The one-piece body of a self-locking fall-arrest hook. Datum: eye centre, y to the crown, x away from the gate.

- Closed eye, 26 ±0.5 mm, for rope or webbing. Bowl for 48.3 mm tube.
- Gate: 6.42 mm pin at (-11, 26), leaning 30° to -x, opening 48°. Its 1.5 mm web has its outer face 9.5 mm outside the pivot and a window 9.2 mm wide, 84.5 to 95.2 mm up; the tip is at 100.5 mm.
- Lever: 6.42 mm pin at (33, 80), top leaning 4° to +x, 14° stroke. Its web, inner face 7.7 mm behind the pivot, stops on the body at both ends.
- Lever spring: 1.3 mm wire across the back of the shank, centred at (32.9, 59.2), with room for it under the pressed lever's web.
- Gate and lever slide along the body 10.8 mm apart.
- Gate spring, 7.4 mm inside, foot at (-5.8, 39), rocking from 60° towards -x to upright.
- Pull: 16 kN proof; 35 kN breaking, with the gate as a 6 kN tie.
- Outdoors, light, 30,000 a year.

Bending in the spine decides the material. Its weakest section, 18 mm thick and 23 mm deep, lies 40 mm off the line of pull: at 16 kN that gives 16,000 x 40.4 / 1,500 + 40 ≈ 470 MPa. 7075-T6 yields at about 503 MPa, so the body is a closed-die forging in that alloy, with 3° of draft and rounded edges, then anodised.

The rim round the bowl stays 18 mm thick, where bending pulls; the outer band drops to 14.5 mm to save mass. The shank is 10 mm thick, which leaves gate and lever 0.4 mm a side.

The nose is milled to a key 7.2 mm wide, with 1 mm a side in the gate's window and chamfers that guide the gate on. The key's back leans 20° over the gate's bridge, so a loaded tie cannot slip off. A peg 4.4 mm thick enters the gate spring, whose end coil rocks on a rounded crest beside it. Both bores are 6.5 mm.

The part in CadQuery (millimetres):

```python
"""Body."""

from math import asin, atan2, cos, degrees, hypot, radians, sin, tan

import cadquery as cq

GATE_PIVOT = (-11, 26)
GATE_LEAN = 30
LEVER_PIVOT, LEVER_LEAN, LEVER_SWING = (33, 80), -4, 14
GATE_WEB, LEVER_WEB = -9.5, 9.2  # outer face of each web, from its pivot
RIM_T, BAND_T, SHANK_T = 18, 14.5, 10
LEVER_T = 1.5


def turned(origin, angle, x, y):
    a = radians(angle)
    return origin[0] + x * cos(a) - y * sin(a), origin[1] + x * sin(a) + y * cos(a)


def by_gate(x, y, opened=0):
    """Where a point of the gate lies on the body."""
    return turned(GATE_PIVOT, GATE_LEAN - opened, x, y)


def by_lever(x, y, pressed=0):
    """Where a point of the lever lies on the body."""
    return turned(LEVER_PIVOT, LEVER_LEAN - pressed, x, y)


HORN_AT = (11.6, 7.6)
HORN_LEAN = -6
CREST_R, CREST_SLOPE, PEG_T = 1.2, 40, 4.4  # the coil rocks on the crest, each side of the peg


def by_horn(x, y):
    """Where a point of the horn lies on the body."""
    return by_gate(*turned(HORN_AT, HORN_LEAN, x, y))


EYE_D, EYE_R, EYE_ROUND = 26, 22.5, 3.5
DRAFT, EYE_DRAFT, EDGE_R = 3, 5, 2.2
NOSE_OUT, NOSE_IN, NOSE_END, NOSE_R = -14.3, -5, 85.5, 3.5  # measured like the gate
RIB_TOP = -6.2  # the forging dips behind the key, where the notch is cut
STOP_R, RELIEF_R, BRIDGE_ROOM = 15, 40, 2  # the back of the shank
OUTLINE = [
    (0, 0, EYE_R),
    (29.5, 13.5, 3.5),  # heel
    (26, 22, -5),
    (*by_lever(LEVER_WEB - LEVER_T - STOP_R, -46, LEVER_SWING), STOP_R),  # ends the lever's stroke
    (*by_lever(LEVER_WEB - LEVER_T - BRIDGE_ROOM + RELIEF_R, -20, LEVER_SWING), -RELIEF_R),  # seat of the lever spring
    (*LEVER_PIVOT, 6.9),
    (46.4, 89.1, -6),  # the lever at rest lies just above this hollow
    (32.3, 100.6, 12),
    (-0.3, 156, 57.2),  # crown
    (*by_gate(NOSE_OUT + 8, 101.8), 8),
    (*by_gate(NOSE_OUT + NOSE_R, NOSE_END + NOSE_R), NOSE_R),
    (*by_gate(NOSE_IN - NOSE_R, 92.5), NOSE_R),  # the key, with a ramp that sheds rope
    (*by_gate(RIB_TOP + 6, 99), -6),
    (-7, 154, -35.5),  # bowl, for 48.3 scaffold tube to EN 39
    (39.5, 126.5, 15),
    (7.5, 118.5, -17),
    (19.3, 96.5, 6.5),  # the open gate stops below this shoulder
    (21.8, 63.3, 20),
    (-2.2, 47.8, -4),  # room for the gate spring
    (*by_horn(0.5, 0.5), 4.7),  # horn
    (*by_gate(4.9, 11.5), -3),
    (*by_gate(-8.5, 5.3), 3.2),  # lug under the end of the gate's web
    (-29, 14, -9),
]
BAND = [(-8.5, 152, -45.5), (40.5, 123.5, 8), (75, 96.5, 8), (80, 230, 8), (-85, 230, 8), (-81, 143, 8)]
BAND_WALL, BAND_FOOT_R, BAND_CREST_R = 68, 3, 4
SHANK = [(13.5, 93.9, -5.5), (-5, 86, 4), (-40, 30, 4), (-40, -40, 4), (60, -40, 4), (60, 91, 4), (43, 107, -12), (28.5, 93.5, 6)]
STEP_WALL, STEP_FOOT_R, STEP_CREST_R = 7, 1.5, 3
PAD_AT, PAD_SIZE, PAD_R, PAD_LEAN, PAD_H = (47.3, 143.5), (7.5, 9), 2.5, -11, 0.4  # takes the lot stamp
SEAT_END = 104.5  # the seat of the gate's tip
KEY_T, RIB_T, KEY_LEAD = 7.2, 3.6, 1.2  # the key, the rib behind it, and the chamfers that guide the gate over the key
KEY_BACK, KEY_HOOK, NECK_R = 93, 20, 1.6  # the key's shoulder leans over the bridge at the gate's tip
NECK_RELIEF, RIB_START = 0.3, 101.8  # the bridge lies in a notch between key and rib, clear of its floor
SHOULDER = [(x, KEY_BACK + (x - GATE_WEB) * tan(radians(KEY_HOOK)), r) for x, r in ((0, 0), (GATE_WEB - NECK_RELIEF, NECK_R))]
NECK, NOTCH = (SHOULDER + [(x, end, r) for x, _, r in SHOULDER[::-1]] for end in (SEAT_END, RIB_START))
HORN = [(-11, 3.2, 0), (-3.8, -4, 1.6), (0, 6.3, 1), (2, 0.9, 2), (-0.2, -3.9, 1.6), (6, -2.6, 5.5), (10, 6.4, 0)]  # the peg, and room for the coil's rim
CREST = [(x, CREST_R / cos(radians(CREST_SLOPE)) - abs(x) * tan(radians(CREST_SLOPE)), r) for x, r in ((-3.5, 0), (0, CREST_R), (3.5, 0))]
BORE_D = 6.5


def tangents(circles, z):
    """Start and end of each tangent that runs round the circles."""
    spans = []
    for a, b in zip(circles, circles[1:] + circles[:1]):
        way = atan2(b[1] - a[1], b[0] - a[0]) - asin((b[2] - a[2]) / hypot(b[0] - a[0], b[1] - a[1]))
        spans.append([cq.Vector(x + r * sin(way), y - r * cos(way), z) for x, y, r in (a, b)])
    return spans


def belt(circles, z=0):
    """The wire of the tangents that run round the circles, and the arcs between them."""
    spans = tangents(circles, z)
    rim = []
    for (start, end), (following, _) in zip(spans, spans[1:] + spans[:1]):
        rim.append(cq.Edge.makeLine(start, end))
        rim.append(cq.Edge.makeTangentArc(end, end - start, following))
    return cq.Wire.assembleEdges(rim)


def drafted(circles, bottom, top, neutral, angle):
    """The solid inside the belt, which has its given size at the neutral height and narrows upwards."""
    low, high = ([(x, y, r - (z - neutral) * tan(radians(angle))) for x, y, r in circles] for z in (bottom, top))
    low_spans, high_spans = tangents(low, bottom), tangents(high, top)
    faces = [cq.Face.makeFromWires(belt(low, bottom)), cq.Face.makeFromWires(belt(high, top))]
    # Flat walls along the tangents
    for (a, b), (c, d) in zip(low_spans, high_spans):
        faces.append(cq.Face.makeFromWires(cq.Wire.makePolygon([a, b, d, c], close=True)))
    # Conical walls round the circles
    for (x, y, r), (_, _, high_r), (_, p), (q, _) in zip(low, high, low_spans[-1:] + low_spans[:-1], low_spans):
        first, last = (degrees(atan2(v.y - y, v.x - x)) for v in ((p, q) if r > 0 else (q, p)))
        wedge = cq.Solid.makeCone(abs(r), abs(high_r), top - bottom, cq.Vector(x, y, bottom), cq.Vector(0, 0, 1), (last - first) % 360)
        faces.append(wedge.rotate(cq.Vector(x, y, 0), cq.Vector(x, y, 1), first).faces("%CONE"))
    return cq.Solid.makeSolid(cq.Shell.makeShell(faces))


def rounded(workplane, corners):
    """A closed outline through corners (x, y, radius), of which the first is sharp."""
    line = workplane.moveTo(*corners[0][:2])
    for (x0, y0, _), (x, y, r), (x1, y1, _) in zip(corners, corners[1:], corners[2:] + corners[:1]):
        back, ahead = atan2(y0 - y, x0 - x), atan2(y1 - y, x1 - x)
        reach = r / abs(tan((ahead - back) / 2))
        line = line.lineTo(x + reach * cos(back), y + reach * sin(back))
        if r:
            line = line.tangentArcPoint((x + reach * cos(ahead), y + reach * sin(ahead)), relative=False)
    return line.close()


def hollow(circles, thickness, wall, foot_r):
    """What is missing from one face of the body where it is thinner than the rim."""
    room = cq.Workplane(obj=drafted(circles, thickness / 2, RIM_T / 2, RIM_T / 2, -wall))
    return room.faces("<Z").edges().fillet(foot_r)


def make_forging():
    forging = cq.Workplane(obj=drafted(OUTLINE, 0, RIM_T / 2, 0, DRAFT))
    # Thinner outer band, and flat shank
    for circles, *sizes, crest_r in ((BAND, BAND_T, BAND_WALL, BAND_FOOT_R, BAND_CREST_R), (SHANK, SHANK_T, STEP_WALL, STEP_FOOT_R, STEP_CREST_R)):
        forging = forging.cut(hollow(circles, *sizes))
        crest = belt(circles, RIM_T / 2)
        forging = (
            forging.edges()
            .filter(lambda e: crest.distance(cq.Vertex.makeVertex(*e.positionAt(0.5).toTuple())) < 1e-3)
            .fillet(crest_r)
        )
    # Rounded edge all round
    forging = (
        forging.faces()
        .filter(lambda f: f.BoundingBox().zmin < 0.1 < f.BoundingBox().zmax)
        .edges()
        .filter(lambda e: e.BoundingBox().zmin > 1)
        .fillet(EDGE_R)
    )
    # Eye, rounded for rope and webbing
    forging = forging.cut(cq.Solid.makeCone(EYE_D / 2, EYE_D / 2 + SHANK_T * tan(radians(EYE_DRAFT)), SHANK_T))
    forging = forging.edges(cq.selectors.NearestToPointSelector((0, 0, SHANK_T / 2))).fillet(EYE_ROUND)
    # Pad on the band
    pad = cq.Sketch().rect(*PAD_SIZE, angle=PAD_LEAN).vertices().fillet(PAD_R)
    forging = forging.union(cq.Workplane(origin=(*PAD_AT, BAND_T / 2)).placeSketch(pad).extrude(PAD_H, taper=30))
    return forging.mirror("XY", union=True)


nose = cq.Plane((*GATE_PIVOT, 0), (1, 0, 0), (0, 0, 1)).rotated((0, 0, GATE_LEAN))
horn = cq.Plane((*by_horn(0, 0), 0), (1, 0, 0), (0, 0, 1)).rotated((0, 0, GATE_LEAN + HORN_LEAN))
body = make_forging()
for side in (1, -1):
    # Seat for the gate's tip, which leaves the key; the neck behind it, which leaves the rib; the notch; the crest beside the peg
    seat = [(GATE_WEB, NOSE_END - 5, 0), (0, NOSE_END - 5, 0), (0, SEAT_END - 5, 0), (GATE_WEB, SEAT_END - 5, 0)]
    for plane, t, corners in ((nose, KEY_T, seat), (nose, RIB_T, NECK), (nose, 0, NOTCH), (horn, PEG_T, [*CREST, (3.5, 6, 0), (-3.5, 6, 0)])):
        body = body.cut(rounded(cq.Workplane(plane).workplane(offset=side * t / 2), corners).extrude(side * RIM_T))
    # Chamfer on the key
    body = body.cut(
        cq.Workplane(nose)
        .transformed((90, 0, 0), (0, NOSE_END, 0))
        .polyline([(NOSE_IN + x, side * (KEY_T / 2 - z)) for x, z in ((-KEY_LEAD, 0), (0, KEY_LEAD), (0, 0))])
        .close()
        .extrude(NOSE_END - SEAT_END)
    )
# Peg for the gate spring
body = body.cut(rounded(cq.Workplane(horn), [*HORN, (0, 10, 0)]).extrude(SHANK_T, both=True))
# Pivot bores
body = body.cut(cq.Workplane().pushPoints([GATE_PIVOT, LEVER_PIVOT]).circle(BORE_D / 2).extrude(RIM_T, both=True))

result = body
```
